- Back half of a talking toy's head. Datum: head centre on the seam; x across, y back, z up.
- Front shell: rounded outline 101 by 76.6 mm, flat chin at z = -31, round ears out to x = ±56. Its lip, 1.8 mm long, enters this shell. Its four screw bosses end at (±35.5, ±18), y = -17.
- Speaker: 36 mm across, 3 mm rim, sounding backward, face at y = 29 on the centre, with a 1.5 mm gasket squeezed to 1 mm.
- Card tray: pocket 55 by 2.2 mm at y = 18, open at the back, its floor at z = -3 and its top at z = 27; cards drop in from above. Fixing points at (±33, 3), y = 16.9.
- Key board: 1.6 mm thick, underside at z = 23.7, tabs 8 mm wide at x = ±30 to ±33.5. Its switches travel 0.25 mm.
- Three buttons on the seam: 14, 20 and 14 mm across at x = -20, 0, 20, with flanges 1.5 mm wider to front and rear, undersides at z = 30.4, 32.5 and 30.4. Hard pushes must not overload the board.
- Neck opening: 28 mm from front to rear, centred on the seam; 40 mm across at its front and rear ends, 42 mm at the seam.
- Depth behind the seam under 45 mm.
- 50,000 a year.

Speaker, card tray and one side of the key board hang on this half, so I mould it in ABS with their mounts in one piece. It opens along y, and only the card slot needs a side core. The wall is 2.2 mm, but up to 3.8 mm in the crown round the buttons, and the shell is 40 mm deep.

Four tubes run 17 mm past the seam to meet the front's bosses. Screws sit deep in them, out of sight behind 5.4 mm wells.

The speaker stands in a 36.4 mm collar against its gasket, held by two washer-head screws. Behind it are 37 holes of 1.6 mm, about 74 mm² open.

The card slot is 55 by 2.2 mm at the tray and flares 4° outward. That guides the card and lets the side core leave. Two ribs keep the card from falling out of the pocket's open back.

Notched ribs hold the key board's tabs. Ledges hook under the button flanges, so a hard push ends on the shell once the board has bent by 0.35 mm. A groove along the seam takes the front's lip.

The part in CadQuery (millimetres):

```python
"""Rear head shell. The brief's datum, the head's centre on the seam, lies at (0, 6, 121) here; the axes point the same way."""

import math
import cadquery as cq

draft = 0.7
slope = math.tan(math.radians(draft))
shut_lean = 4  # where a mould's core shuts on its cavity
shut_slope = math.tan(math.radians(shut_lean))
wall = 2.2
reveal = 0.3
lip_high = 1.8
play = 0.2
big_pilot = 2.05
big_clear = 3.0
big_boss = 5.8
small_pilot = 1.75
small_boss = 4.6
board_thick = 1.6
case_well_d = 5.6
case_tube_d = 8.4
head_y, head_z, head_wide, head_high, head_full = 6, 121, 101, 76.6, 2.6
head_rear, head_rear_full = 40, 2.35
chin_z = 90
crown_z, crown_flat, crown_fall = 155.2, 11.7, 8
ear_x, ear_rim_x, ear_rim_d, ear_root_x, ear_root_d = 56, 52.8, 19.5, 46.5, 26.5
buttons = {"Power": (-20, 14), "Draw": (0, 20), "Mode": (20, 14)}
button_gap = 0.3
button_top = 160.3
button_flange, button_float, button_stop, ledge_size = 1.5, 0.4, 0.6, 1.8
card_y, card_slot = 24, (55, 2.2)
card_flare, card_core_long = 4, 50
head_screws = [(x, head_z + z) for x in (-35.5, 35.5) for z in (-18, 18)]
head_joint_y = -11
neck_size = (40, 28)
key_board_z = 144.7
key_tab = (3.5, 8)
key_rib = 1.3
key_rib_x = 31
card_z = 118
tray_top = 148
reader_z = 124
reader_screw_x = 33
card_gap = 1
tray_y = card_y - card_slot[1] / 2
speaker_d = 36
speaker_y = 35
speaker_rim = 3
speaker_screw = 22
gasket_thick, gasket_squeeze, gasket_bore = 1.5, 0.5, 32
grille_d, grille_pitch, grille_rings = 1.6, 4, 3


def upright(y):
    """The plane across the robot at y, seen from the front; it faces -y."""
    return cq.Workplane("XZ", origin=(0, y, 0))


def peg(root, tip, d, taper=slope):
    """A boss or a cored hole, d across at its tip and wider toward its root by the draft."""
    start = cq.Vector(*root)
    run = cq.Vector(*tip) - start
    if taper:
        return cq.Solid.makeCone(d / 2 + run.Length * taper, d / 2, run.Length, start, run)
    return cq.Solid.makeCylinder(d / 2, run.Length, start, run)


def pilot(mouth, bottom, d):
    """The cored hole for a thread-forming screw."""
    taper = math.tan(math.radians(0.55))
    depth = (cq.Vector(*bottom) - cq.Vector(*mouth)).Length
    return peg(mouth, bottom, d + 0.08 - 2 * taper * depth, taper)


def grown(size, by):
    return tuple(v + 2 * by for v in size)


def rib(place, size, long, lean):
    """A rib that runs toward the back from its tip at place, and widens by lean on all sides."""
    return (
        cq.Workplane("XZ", origin=place)
        .rect(*size)
        .workplane(offset=-long)
        .rect(*grown(size, long * math.tan(math.radians(lean))))
        .loft(ruled=True)
    )


def polar(r, angle, centre=(0, 0)):
    return centre[0] + r * math.cos(math.radians(angle)), centre[1] + r * math.sin(math.radians(angle))


def wedge(z, rise=slope):
    """All above a floor at z that rises to both sides of the head's seam, as a rule by the draft."""
    return (
        cq.Workplane("YZ")
        .polyline([(head_y - 60, z + 60 * rise), (head_y, z), (head_y + 60, z + 60 * rise), (head_y + 60, z + 90), (head_y - 60, z + 90)])
        .close()
        .extrude(70, both=True)
    )


def oval(y, half_wide, half_high):
    """The head's outline across the robot at y."""
    spots = []
    for k in range(24):
        u, v = polar(1, 15 * k - 90)
        size = (abs(u) ** head_full + abs(v) ** head_full) ** (1 / head_full)
        spots.append(cq.Vector(half_wide * u / size, y, head_z + half_high * v / size))
    return cq.Wire.assembleEdges([cq.Edge.makeSpline(spots, periodic=True, parameters=list(range(25)))])


def ceiling(z):
    """All below the crown's underside, which keeps the buttons' flanges in; it falls away over the side buttons."""
    sections = []
    for y in (-60, 0, 60):
        top = z - abs(y) * slope
        eaves = top - (70 - crown_flat) * math.tan(math.radians(crown_fall))
        outline = [(-70, 0), (70, 0), (70, eaves), (crown_flat, top), (-crown_flat, top), (-70, eaves)]
        sections.append(cq.Wire.makePolygon([cq.Vector(u, head_y + y, v) for u, v in outline], close=True))
    return cq.Workplane(obj=cq.Solid.makeLoft(sections, True))


def head_half(inset=0.0):
    """The rear half of the head, less a wall of inset; a room reaches 1 past the seam."""
    a, b = head_wide / 2, head_high / 2
    depths = (0, 0.12, 0.24, 0.36, 0.47, 0.58, 0.68, 0.77, 0.85, 0.91, 0.95, 0.98, 0.996)
    shares = [(1 - d ** head_rear_full) ** (1 / head_rear_full) * (1 - 0.02 * d) for d in depths]
    rows = [(d * (head_rear - inset), (a - inset) * s, (b - inset) * s) for d, s in zip(depths, shares)]
    if inset:
        rows[0] = (-1, *rows[0][1:])
    sections = [oval(head_y + d, *sizes) for d, *sizes in rows]
    half = cq.Workplane(obj=cq.Solid.makeLoft(sections)).intersect(wedge(chin_z + inset))
    if inset:
        half = half.intersect(ceiling(crown_z + wall - inset))
    return half


def ears(inset=0.0):
    tip = ear_x - inset
    rim = (ear_rim_x - inset * 0.8, ear_rim_d / 2 - inset * 0.7)
    root = (ear_root_x - inset, ear_root_d / 2 - inset * 0.6)
    # the ear's cap is part of a ball centred on its axis
    ball = ((tip - rim[0]) ** 2 + rim[1] ** 2) / (2 * (tip - rim[0]))
    middle = polar(ball, math.degrees(math.asin(rim[1] / ball)) / 2, (tip - ball, 0))
    return (
        cq.Workplane("XZ", origin=(0, head_y, head_z))
        .moveTo(tip, 0)
        .threePointArc(middle, rim)
        .lineTo(*root)
        .lineTo(root[0], 0)
        .close()
        .revolve(360, (0, 0), (1, 0))
        .mirror("YZ", union=True)
        .intersect(upright(head_y - bool(inset)).rect(400, 400).extrude(-100))
    )


def seam_lip(outer, inner, long, more):
    """Four stretches of lip along the head's seam, clear of ears, crown and neck."""
    outlines = [oval(head_y - reveal, head_wide / 2 - v, head_high / 2 - v) for v in (outer, inner)]
    ring = cq.Solid.extrudeLinear(outlines[0], [outlines[1]], cq.Vector(0, long, 0))
    stretches = (
        upright(head_y - 1)
        .pushPoints([(0, head_z + 20), (0, head_z - 20)])
        .rect(2 * head_wide, 13 + more)
        .extrude(-5)
    )
    return cq.Workplane(obj=ring).intersect(stretches)


def neck_opening():
    """The neck's opening widens toward the seam, so that the moulds shut along its sides without rubbing."""
    half_x, half_y = (size / 2 for size in neck_size)
    return (
        cq.Workplane("XY", origin=(0, 0, chin_z - 2))
        .polyline([(u * (half_x + half_y * shut_slope * (v == 0)), head_y + v * half_y) for u, v in ((1, -1), (1, 0), (1, 1), (-1, 1), (-1, 0), (-1, -1))])
        .close()
        .extrude(wall + 3)
        .edges("|Z")
        .edges("<Y or >Y")
        .fillet(5)
        .intersect(wedge(chin_z - 1.5, shut_slope))
    )


def key_ribs():
    """The ribs whose notches hold the key board's tabs; they stand on the screw tubes."""
    foot = key_board_z - 5
    left, right = (rib((x, head_y, foot + 10), (key_rib, 20), 40, draft / 1.2) for x in (-key_rib_x, key_rib_x))
    notches = (
        upright(head_y)
        .center(0, key_board_z + board_thick / 2 + 0.15)
        .rect(3 * key_rib_x, board_thick + 0.3)
        .extrude(-(key_tab[1] / 2 + 0.25))
    )
    return left.union(right).cut(notches)


def button_ledge(name):
    """A rib that hooks under the button's flange: a push that has closed the switch ends on it, and spares the key board."""
    x, d = buttons[name]
    top, tip = button_flange_z(name) - button_stop, head_y + d / 2 + button_gap + 0.05
    room = upright(head_y).center(x, top + 6).rect(2 * ledge_size, 12).extrude(-(d / 2 + button_flange + 0.3))
    return rib((x, tip, top - ledge_size + 5), (ledge_size, 10), 30, draft / 1.2).cut(room)


def card_opening():
    """What the side core forms: the slot in the crown, flared to lead the card in."""
    flare = card_core_long * math.tan(math.radians(card_flare))
    slot = cq.Sketch().rect(*card_slot).vertices().fillet(0.5)
    mouth = cq.Sketch().rect(*grown(card_slot, flare)).vertices().fillet(0.5 + flare)
    return (
        cq.Workplane("XY", origin=(0, card_y, tray_top + 0.5))
        .placeSketch(slot, mouth.moved(cq.Location(cq.Vector(0, 0, card_core_long))))
        .loft(ruled=True)
    )


gasket_y = speaker_y + gasket_thick - gasket_squeeze
speaker_screws = [(0, head_z - speaker_screw), (0, head_z + speaker_screw)]
grille = [(0, head_z)] + [polar(ring * grille_pitch, 60 * k / ring, (0, head_z)) for ring in range(1, grille_rings + 1) for k in range(6 * ring)]


def button_flange_z(name):
    return crown_z - button_float - (3.4 if buttons[name][0] else 1.3)


back = head_y + head_rear
inside = head_half(wall / 2)

card_rib_left, card_rib_right = (
    rib((x, tray_y + card_gap, (tray_top + card_z) / 2), (1.2, tray_top - card_z - 1), back - tray_y, draft) for x in (-23, 23)
)
behind_card = (
    cq.Workplane(cq.Plane(origin=(0, tray_y + card_slot[1] + 0.5, tray_top), xDir=(1, 0, 0), normal=(0, 1, -0.3)))
    .rect(200, 200)
    .extrude(100)
)
card_ribs = card_rib_left.union(card_rib_right).intersect(behind_card)

fittings = (
    cq.Workplane(obj=peg((0, back, head_z), (0, speaker_y - speaker_rim + 1, head_z), speaker_d + 3))
    .cut(peg((0, speaker_y - speaker_rim + 1, head_z), (0, gasket_y, head_z), speaker_d + 0.4))
    .cut(peg((0, speaker_y, head_z), (0, back, head_z), gasket_bore))
    .union(key_ribs())
)
for name in buttons:
    fittings = fittings.union(button_ledge(name))
for x, z in speaker_screws:
    fittings = fittings.union(peg((x, back, z), (x, speaker_y - speaker_rim, z), big_boss))
for x in (-reader_screw_x, reader_screw_x):
    fittings = fittings.union(peg((x, back, reader_z), (x, tray_y, reader_z), small_boss))
fittings = fittings.union(card_ribs)

tubes = cq.Workplane(
    obj=cq.Compound.makeCompound([peg((x, back, z), (x, head_y, z), case_tube_d) for x, z in head_screws])
).intersect(inside)
for x, z in head_screws:
    tubes = tubes.union(peg((x, head_y, z), (x, head_joint_y, z), case_tube_d - 2 * slope * (head_y - head_joint_y)))

shell = (
    head_half()
    .union(ears())
    .cut(head_half(wall))
    .cut(ears(wall))
    .union(inside.intersect(fittings))
)
# half of each button's hole lies in each shell
for x, d in buttons.values():
    shell = shell.cut(peg((x, head_y, crown_z - 4), (x, head_y, button_top + 50), d + 2 * button_gap, taper=0))
shell = (
    shell.cut(neck_opening())
    .cut(seam_lip(wall / 2 - 0.15, wall + 1, lip_high + reveal + play, 0.4))
    .union(tubes)
    .cut(card_opening())
    .cut(upright(speaker_y).pushPoints(grille).circle(grille_d / 2).extrude(speaker_y - back - 1))
)
for x, z in head_screws:
    shell = shell.cut(peg((x, back, z), (x, head_joint_y + 2, z), case_well_d - 0.2))
    shell = shell.cut(peg((x, head_joint_y, z), (x, head_joint_y + 2, z), big_clear, taper=0))
for x, z in speaker_screws:
    shell = shell.cut(pilot((x, speaker_y - speaker_rim, z), (x, speaker_y + 3.8, z), big_pilot))
for x in (-reader_screw_x, reader_screw_x):
    shell = shell.cut(pilot((x, tray_y, reader_z), (x, tray_y + 11, reader_z), small_pilot))

result = shell
```
